This cover closes the cell bay under a small toy dog; 200,000 a year. Datum: x forward from the bay's middle, y left, z up from the floor.

- Body: flat rim at z = 30.5. Your skin carries its belly on, about 37 wide, back to x = -32 and down to z = 24.
- Front edge: x = 26.4 out to y = ±13, slanting to x = 21 at y = ±19. Ahead of it is a pocket 4.4 wide, floor at z = 27.65, end at x = 27.9.
- Nut: M2, fixed at x = -28.8, from z = 33.2. Its 6 mm screw has a 3.8 head and a waist 1.4 across, 3.8 long. The body lets it slide 1.2 rearward.
- Contacts: they hang to z = 27.9 at x = ±24 to ±25.7, in front at y = ±4.1, behind at ±6.1, and mustn't drop 0.5.
- Cells: 23 g, down to z = 26.5.

Only a tool may open it, and the screw must stay in it.

The door has to hook on, screw down and keep its screw. I mould it in ABS with a 1.3 mm wall, parted along the outer edge of its rim and gated at the rear.

A tongue 4 wide and 1.2 thick reaches 1.2 past the body's edge into the pocket. The door slides back by that much to come free, so one screw is enough.

The screw's head sits in a 4.2 mm well, on a seat 1.2 thick. The seat's hole is 1.7: wider than the 1.4 waist, which turns freely in it, and narrower than the 2 mm thread, which can't fall out. The thread is driven through once, at assembly. The waist allows 3.8 - 1.2 = 2.6 mm of travel, and the screw needs 2.1 to leave the nut.

Three ribs end at z = 27.7, 0.2 under the contacts' clips, so these can't work off while the door is shut.

CAD program (CadQuery, mm):

```python
"""Battery door."""

import math
import cadquery as cq

THIN_WALL = 1.3  # legs and door
DRAFT = 0.7
SKIN_SLOPE = 0.022  # draft of the sculpted faces, as a slope
REVEAL = 0.08  # each rim stands back from its seam
SIDES = (1, -1)  # left, right
WELL_D = 4.2
WELL_BOSS_D = 6.4
SEAM_Z, DOOR_Z = 39, 30.5
TORSO_ROWS = [(-17.5, 19.5, 17.8, 15.5), (-1.5, 17.6, 17.1, 14.9), (19.5, 21, 18.3, 14.6)]
CHEST, RUMP = 13.2, 16.8  # the round ends beyond the rows
WITHERS_X, WITHERS = 18.3, (14.4, 16.3, (22, 8))  # the rise to the collar
FLANK_Y = 18.8  # flats for the thighs
DOOR_SCREW_X, DOOR_SCREW_Z = -28.8, 29.3
CAPTIVE_HOLE_D = 1.7
DOOR_END = [(26.4, 13), (21, 19)]  # x, y of the corners of its front edge
CATCH_WIDE, CATCH_Z, CATCH_OUT = 4, (27.7, 28.9), 1.2  # the door's tongue
CELL_Y = 6.1
BAY_X = 24.3
BAY_END_Z = 28.5
STRIP = 0.3
STRIP_BEND_R = 0.3
BRIDGE_CLIP_Y = 4.1
BELLY_SIZE, BELLY_GRID = (34, 19, 15), (45, 33)  # rough half sizes; lines of the surface
FLOOR_Z = 22  # posts and ribs are drawn down to here, below the skin


def tan(degrees):
    return math.tan(math.radians(degrees))


def post(z, d):
    """A round post or bore on the screw's axis, d across at z, that grows by its draft downward."""
    height = z - FLOOR_Z
    return cq.Workplane(
        obj=cq.Solid.makeCone(
            d / 2, d / 2 + height * tan(DRAFT), height, cq.Vector(DOOR_SCREW_X, 0, z), cq.Vector(0, 0, -1)
        )
    )


def ribs(points, length, width, top):
    """Ribs of this size at the top, that grow by their draft downward."""
    height = top - FLOOR_Z
    grow = 2 * height * tan(DRAFT)
    return (
        cq.Workplane("XY", origin=(0, 0, FLOOR_Z))
        .pushPoints(points)
        .rect(length + grow, width + grow)
        .extrude(height, taper=DRAFT)
    )


def mass(u, v, w, size, full=2.0, blunt=2.0):
    """A rounded mass of these half sizes, each one number or (plus side, minus side). full shapes its section across w, blunt its profile: 2 is an ellipse, 4 nearly square."""
    a, b, c = (r[t < 0] if isinstance(r, tuple) else r for r, t in zip(size, (u, v, w)))
    u, v, w = abs(u) / a + 1e-9, abs(v) / b + 1e-9, abs(w) / c + 1e-9
    across = (u**full + v**full) ** (1 / full)
    k = (across**blunt + w**blunt) ** (1 / blunt)
    share = (across / k) ** (blunt - 1)
    return (k - 1) / math.hypot(
        share * (u / across) ** (full - 1) / a,
        share * (v / across) ** (full - 1) / b,
        (w / k) ** (blunt - 1) / c,
    )


def blend(a, b, width):
    """Two forms joined with a fillet."""
    return min(a, b) - max(width - abs(a - b), 0) ** 3 / (6 * width**2)


def carve(a, b, width):
    """What lies inside both forms, with the edge rounded."""
    return -blend(-a, -b, width)


def eased(rows, x):
    """The row at x, on a smooth curve through the given ones."""
    a, b = next(((a, b) for a, b in zip(rows, rows[1:]) if x < b[0]), rows[-2:])
    t = (1 - math.cos(math.pi * min(max((x - a[0]) / (b[0] - a[0]), 0), 1))) / 2
    return [p + (q - p) * t for p, q in zip(a[1:], b[1:])]


def torso_form(x, y, z, wall):
    wide, high, deep = eased(TORSO_ROWS, x)
    h, past = z - SEAM_Z, x - min(max(x, TORSO_ROWS[0][0]), TORSO_ROWS[-1][0])
    trunk = mass(y, h, past, (wide, (high, deep), (CHEST, RUMP)), 2.45 if h > 0 else 2.9, 2.65 if x > 0 else 2.25)
    return carve(blend(trunk, mass(x - WITHERS_X, y, h, WITHERS, blunt=4), 4), abs(y) - FLANK_Y, 2) + wall


def surface_point(form, start, way):
    """Where the ray from inside a form leaves it."""
    at = lambda t: [p + t * d for p, d in zip(start, way)]
    near, far = 0.02, 2.6
    for _ in range(10):
        middle = (near + far) / 2
        near, far = (middle, far) if form(*at(middle)) < 0 else (near, middle)
    a, b = form(*at(near)), form(*at(far))
    return at(near + (far - near) * a / (a - b))


def belly(wall=0.0):
    """The torso below its seam, drafted from there; with a wall, the room inside it."""

    def drafted(x, y, z):
        return torso_form(x, y, z, wall) + SKIN_SLOPE * (SEAM_Z - z)

    def point(u, v):
        swing, heading = math.radians(102) * math.hypot(u, v), math.atan2(v, u)
        a, b, c = BELLY_SIZE
        way = (
            a * math.sin(swing) * math.cos(heading),
            -b * math.sin(swing) * math.sin(heading),
            -c * math.cos(swing),
        )
        return cq.Vector(*surface_point(drafted, (0, 0, SEAM_Z), way))

    us, vs = ([2 * k / (n - 1) - 1 for k in range(n)] for n in BELLY_GRID)
    sections = [
        cq.Wire.assembleEdges(
            [cq.Edge.makeSpline([point(u, v) for v in vs], parameters=[float(k) for k in range(len(vs))])]
        )
        for u in us
    ]
    skin = cq.Solid.makeLoft(sections).Faces()[0]
    below = cq.Solid.makeBox(160, 160, 80, cq.Vector(-80, -80, SEAM_Z - 80))
    inside = sorted(below.split(skin).Solids(), key=lambda solid: solid.Volume())[-2]
    return cq.Workplane(obj=inside)


def door_space(z, grow):
    """All that lies under the level z and behind the door's front edge."""
    (front, corner), (x, y) = DOOR_END
    half = [(front + grow, corner + grow / 2), (x + 1.5 * grow, y), (x + 1.5 * grow, 30), (-40, 30)]
    outline = cq.Wire.makePolygon([cq.Vector(x, s * y, z) for s in SIDES for x, y in half[::s]], close=True)
    return cq.Workplane(obj=cq.Solid.extrudeLinear(outline, [], cq.Vector(15 * tan(2), 0, -15)))


def door_catch():
    front = DOOR_END[0][0]
    back, face, tip = front - 2.2, front - 2 * REVEAL, front + CATCH_OUT
    low, high = CATCH_Z
    return (
        cq.Workplane("XZ")
        .polyline([(back, low - 1.7), (face, low - 1.7), (face, low), (tip, low), (tip, high), (back, high)])
        .close()
        .extrude(CATCH_WIDE / 2, both=True)
    )


def door_keepers():
    """Ribs under the contacts' clips, so that these can't work off their walls while the door is shut."""
    top = BAY_END_Z - STRIP_BEND_R - STRIP - 0.2
    x, thick = BAY_X + 0.55, 0.9
    bridge = ribs([(x, 0)], thick, 2 * BRIDGE_CLIP_Y + 2, top)
    return bridge.union(ribs([(-x, s * CELL_Y) for s in SIDES], thick, 2, top))


inner = post(DOOR_Z, WELL_BOSS_D - 0.4).union(door_keepers()).intersect(belly(THIN_WALL / 2))
captive_hole = cq.Workplane("XY", origin=(DOOR_SCREW_X, 0, 28)).circle(CAPTIVE_HOLE_D / 2).extrude(4)

door = (
    belly()
    .intersect(door_space(DOOR_Z - REVEAL, -2 * REVEAL))
    .cut(belly(THIN_WALL))
    .union(inner)
    .union(door_catch())
    .cut(post(DOOR_SCREW_Z, WELL_D))
    .cut(captive_hole)
)

result = door
```
